Inside a greased gearbox, a worm wheel with a small sun gear drives three planets. Something must keep the planets from wandering toward the worm wheel. That is your part.

Take the end face of the internal ring gear as zero, positive toward the planets:

- Ring gear: tooth tips on 24.65 mm, roots on 26.75 mm. The chamber in front of it is 27.6 mm across and widens toward the worm wheel by 1° a side.
- Planets: their ends are at +0.3 mm.
- Worm wheel: its face is at −4 mm. Its hub, 8.8 mm across at the face, tapers to 8.7 mm at −0.5 mm, where the sun begins, 8.5 mm over its teeth.
- Worm: it crosses the wheel's rim, 8 mm across its thread, with its axis 14.75 mm from the wheel's and at −7 mm. So it reaches −3 mm, 1 mm past the wheel's face.

The sun is pushed through your part at assembly. The wheel turns at 170 rpm, the part stands still, and loads are slight. 100,000 a year.

The part is a spacer that rubs lightly on turning gears. Moulded acetal suits that in grease.

A disc 1.2 mm thick and 27.4 mm across drops into the chamber and lies on the ends of the ring's teeth, 0.3 mm from the planets. On its own it could drift 1.9 mm toward the worm wheel, until its rim met the turning worm, and the planets could follow it. So a collar, 11.4 mm across at its end, rises from the disc and stops 0.2 mm short of the wheel's face. The wheel then keeps the disc in place, and no screw or clip is needed.

The bore is 9 mm. It lets the 8.5 mm sun through at assembly, and afterwards leaves about 0.15 mm round the hub, close enough to hold back most of the grease. It widens by 0.1 mm toward the collar's end, which helps it off the core.

The model, in build123d:

```python
"""Partition. The ring gear's end face, the brief's zero, is at z = 74 here, and z runs toward the planets."""

from build123d import *

PLAY = 0.2  # running clearance between mouldings
WHEEL_Z = (64, 70)
WHEEL_HUB_D = 8.8
RING_Z = 74
CHAMBER_R = 13.9


def turned(*profile, mode=Mode.ADD):
    """A profile of (radius, height) revolved about z."""
    section = Face(Wire.make_polygon([(r, 0, z) for r, z in profile]))
    revolve(section, Axis.Z, mode=mode)


bore, rim, foot = WHEEL_HUB_D / 2 + PLAY / 2, CHAMBER_R - 0.2, WHEEL_Z[1] + PLAY
with BuildPart() as partition:
    turned((bore + 0.05, foot), (bore + 1.2, foot), (bore + 1.3, RING_Z - 1.2), (rim, RING_Z - 1.2), (rim, RING_Z), (bore, RING_Z))

result = partition.part
```
